Close the open side of a sheet-metal cover over a servo drive on a moving gantry.

Datum: x outward from the guideway's middle, z up from its rail seat. The bent cover ends in a short flange with its lower edge at z = 430. An upright plate closes the inner side at x = -92. The outer side is a removable cheek; its edge slopes from x = 115 at z = 430 to x = 160 at z = 68. Two M4 screws hold it, at x = 106, z = 393 and x = 139, z = 125. Below, a plate tapped M5 at x = ±55, z = 84 carries the cover. Moving parts lie under z = 65.

Three cables of 4 to 10 mm, with plugs about 30 mm across, enter through this side at around z = 330. It accelerates at 10 m/s² in metal dust. 400 a year.

This side closes a deep box that is already bent, so a flat plate welded in afterwards is the simplest answer. It is laser-cut from 2 mm DC01 and needs no bends: flange, inner plate and cheek stiffen its edges.

The outline follows those edges, 252 mm wide at the bottom and 207 mm at the top, from z = 68 to 430. That leaves 3 mm over the moving parts.

The cable opening is 80 x 80 mm with 10 mm corners, centred at x = 40, z = 330. Plugs pass through it one after another, and a rubber edge bush can protect the cables. Two 5.5 mm holes take the M5 screws. A 2 mm sheet holds too little M4 thread for a cheek that comes off often, so its two holes are 6.1 mm, for blind rivet nuts.

The model, in CadQuery:

```python
"""Gantry cover back."""

import math
import cadquery as cq

CLEAR = {3: 3.4, 4: 4.5, 5: 5.5, 6: 6.6, 8: 9, 10: 11, 12: 13, 16: 17.5}
RIVET_NUTS = {4: (6.1, 8.5, 4.5), 5: (7.1, 10, 5.5), 6: (9.1, 11, 6.5), 8: (11.1, 15, 8)}  # hole, length as set, thread length
NUT_HOLE = {m: sizes[0] for m, sizes in RIVET_NUTS.items()}


def seen(frame, points):
    """Points of a frame, as the frame's parent sees them."""
    return [(frame * cq.Location(p)).toTuple()[0] for p in points]


STRIKER_T = 8
FOOT_HALF = 190
COVER_SCREWS = [(55, 84), (-55, 84)]
COVER_T, COVER_IN, COVER_OUT, COVER_LOW, COVER_TOP, COVER_LEAN = 2, -92, 113, 68, 455, 7
COVER_HALF = FOOT_HALF + STRIKER_T + COVER_T
COVER_PORT, COVER_PORT_AT = (80, 80, 10), (40, 330)
CHEEK_FRAME = cq.Location((COVER_OUT + 4, 0, COVER_TOP), (0, -COVER_LEAN, 0))
CHEEK_SCREWS = [(-18, 0, -60), (-18, 0, -330)]
RETURN = 25  # deep covers end in a short flange, to which their last side is welded


def gantry_cover_back():
    drop = (COVER_TOP - COVER_LOW) * math.tan(math.radians(COVER_LEAN))
    top = COVER_TOP - RETURN
    top_out = COVER_OUT + drop * (COVER_TOP - 6 - top) / (COVER_TOP - 6 - COVER_LOW)
    w, h, r = COVER_PORT
    opening = cq.Sketch().rect(w, h).vertices().fillet(r).reset()
    cheek_screws = [(x, z) for x, _, z in seen(CHEEK_FRAME, CHEEK_SCREWS)]
    return (
        cq.Workplane("XZ", origin=(0, COVER_HALF, 0))
        .polyline([(COVER_IN, COVER_LOW), (COVER_OUT + drop, COVER_LOW), (top_out, top), (COVER_IN, top)])
        .close()
        .extrude(COVER_T)
        # way for the motor cables
        .pushPoints([COVER_PORT_AT])
        .placeSketch(opening)
        .cutBlind(COVER_T)
        .pushPoints(COVER_SCREWS)
        .circle(CLEAR[5] / 2)
        .cutBlind(COVER_T)
        .pushPoints(cheek_screws)
        .circle(NUT_HOLE[4] / 2)
        .cutBlind(COVER_T)
    )


result = gantry_cover_back()
```
